- Two of these join the halves of a hoist trolley under its girder; 600 a year.
- All distances count from the girder's centreline.
- Drum half: a side plate from 282 to 312 mm with a Ø48.5 hole, and a keel plate from 115 to 140 on the other side of the centreline with a Ø60.2 bore. The keel rests on the shaft.
- Counter half: a side plate from 282 to 312, also with a Ø48.5 hole. It is closed from the side once the drum half hangs on the girder, and its distance must then be set to suit the flange's real width.
- The shaft goes in from the counter side.
- The counter half's wheels press upward along a line 227 from the centre. The worst share for one shaft is about 21 kN (estimate).
- No nut may ever come off: people work below.

The drum half needs a fixed stop and the counter half an adjustable one, so the ends differ. Toward the drum, a Ø60 shoulder rests on the side plate. On the counter side, the M48 thread runs far enough inward for a nut on each face of the plate, with 19 mm left to move the inner one. The two nuts set the width and lock it.

The shaft is turned from 42CrMo4 bright bar, 732 mm long. Its Ø60 middle fits the keel's bore. There, 21,000 × 100/(π × 60³/32) = 99 N/mm². The thread at the counter plate's inner face is weaker: 55 mm from the wheels' line, on a core of 41.9 mm, it sees 21,000 × 55/7,200 = 160 N/mm². The test load, the thread's notch and tightening add to that, hence the alloy steel.

The relief behind the counter side's thread, Ø41, lies almost on the wheels' line, where there is little bending. A Ø6 cross hole near each end takes a pin outside the outer nut.

The part in FreeCAD (millimetres):

```python
"""Support shaft."""

import FreeCAD as App
import Part
from FreeCAD import Vector

SIDE_X = 282
SIDE_T = 30
SIDE_OUT_X = SIDE_X + SIDE_T
SUPPORT_D = 60
SUPPORT_THREAD = 48
SUPPORT_SHOULDER_X = -215
SUPPORT_PIN, SUPPORT_PIN_X = (3.6, 6, 60), SIDE_OUT_X + 42  # ISO 8752, as driven in: it keeps the outer nuts on
PITCHES = {4: 0.7, 5: 0.8, 6: 1, 8: 1.25, 10: 1.5, 12: 1.75, 16: 2, 20: 2.5, 24: 3, 30: 3.5, 48: 5}
SIDES = (1, -1)


def profile(points):
    """Half a section in (radius, z), to revolve about z."""
    return Part.Face(Part.makePolygon([Vector(r, 0, z) for r, z in [*points, points[0]]]))


def stepped(start, *steps, edge=1):
    """Half the section of a shaft from z = start: (diameter, to z) for each step, both ends chamfered."""
    points, z = [], start
    for d, end in steps:
        points += [(d / 2, z), (d / 2, end)]
        z = end
    first, last = points[0][0], points[-1][0]
    return profile([(0, start), (first - edge, start), (first, start + edge), *points[1:-1], (last, z - edge), (last - edge, z), (0, z)])


def relief(d):
    """DIN 76 behind a thread: diameter and width."""
    return d - 1.4 * PITCHES[d], 2 * PITCHES[d]


def thread_beyond(d, shoulder, end):
    return (relief(d)[0], shoulder + relief(d)[1]), (d, end)


def support_pins(radius):
    return [Part.makeCylinder(SUPPORT_PIN[1] / 2, 2 * radius, Vector(0, -radius, s * SUPPORT_PIN_X), Vector(0, 1, 0)) for s in SIDES]


end, shoulder, (neck, width) = SUPPORT_PIN_X + 12, SUPPORT_SHOULDER_X, relief(SUPPORT_THREAD)
section = stepped(-end, (SUPPORT_THREAD, shoulder - width), (neck, shoulder), (SUPPORT_D, SIDE_X), *thread_beyond(SUPPORT_THREAD, SIDE_X, end), edge=3)
part = section.revolve(Vector(0, 0, 0), Vector(0, 0, 1), 360)
result = part.cut(support_pins(SUPPORT_D / 2))
Part.show(result)
```
